- Job: one corner of a castor chassis hangs on this link. It swings the chassis down to the floor and up again.
- Upper end: turns on a fixed 10 mm stud, in a space 5.8 mm wide between shoulder and clip.
- Lower end: carries a 10 mm pin of the chassis.
- The other end of the chassis hangs on driven cranks with a throw of 25 mm. The chassis must stay parallel to the floor.
- Swing: 95 degrees, through bottom centre.
- Highest load: 1,500 N along the link.
- It works near the floor, where it gets wet from mopping.
- 600 a year.

To keep the chassis parallel, the link needs the same throw as the cranks, so its holes are 25 mm apart. The rest is a plain strap with round ends.

5 mm plate leaves 0.8 mm of side play on the stud. The ends have radii of 11 and 10 mm round 10.5 mm holes. At the smaller one, 4.75 mm of steel remains on each side: 1,500 N over 47.5 mm2 is 32 MPa. S235 is ample.

Outline and holes are laser-cut in one go. The holes are twice the plate's thickness, so they cut cleanly and need no drilling. Tumbling takes off the burrs, then the link is powder-coated against the wet. A coat of 0.07 mm narrows each hole to about 10.36 mm, which still turns freely on a 10 mm pin.

CAD program (OpenSCAD, mm):

```openscad
// Castor link.

$fn = 96;

PLATE = 5;
CRANK = 25;
PIN_D = 10;
PIN_EYE = 10.5;

// A flat piece, upright and centred on y = 0, with holes [x, z, d].
module plate(thickness, holes = []) {
    rotate([90, 0, 0])
        linear_extrude(thickness, center = true)
            difference() {
                children();
                for (h = holes)
                    translate([h[0], h[1]])
                        circle(d = h[2]);
            }
}

bore = PIN_EYE;
eye = PIN_D + 1;

module outline() {
    hull() {
        circle(r = eye);
        translate([CRANK, 0])
            circle(r = PIN_D);
    }
}

plate(PLATE, [[0, 0, bore], [CRANK, 0, PIN_EYE]])
    outline();
```
